- What it does: sits under a battery pack inside a sealed drum, takes up tolerance and stops rattling.
- Datum: centre of the drum's flat inside floor, mm.
- Pack: 55.5 (X) x 68 (Y), 305 g, flat underneath. A strap over the top holds its underside 2.7 above the floor.
- Push wanted against the strap: at least 6 N, twice the pack's weight.
- Stops surround the pack at x = ±28.3 and y = ±34.4; stay inside them.
- The pad must stay put while the pack is lowered in.
- Dry, up to about 55 °C.
- 30,000 a year.

Only 2.7 mm is left under the pack, so a 4 mm foam sheet is squeezed by a third. That is enough to follow tolerances without going solid. The pad measures 40 x 60 mm. The foam carries the pack's 3 N as well as the 6 N push. Over those 2,400 mm² that needs just 3.8 kPa, to be confirmed on the chosen sheet.

The outline stays 8 mm inside the stops along X and 4 mm along Y, so the foam can spread and a slightly crooked pad still fits. A plain rectangle with 3 mm corners is cut from sheet with a steel-rule die. It is glued to the floor before the pack goes in.

The model, in OpenSCAD:

```openscad
// Battery pad.

$fn = 96;

PAD_T = 4;
PAD = [40, 60];
PAD_R = 3;

module oblong(size, r) {
    offset(r) offset(delta = -r) square(size, center = true);
}

linear_extrude(PAD_T) oblong(PAD, PAD_R);
```
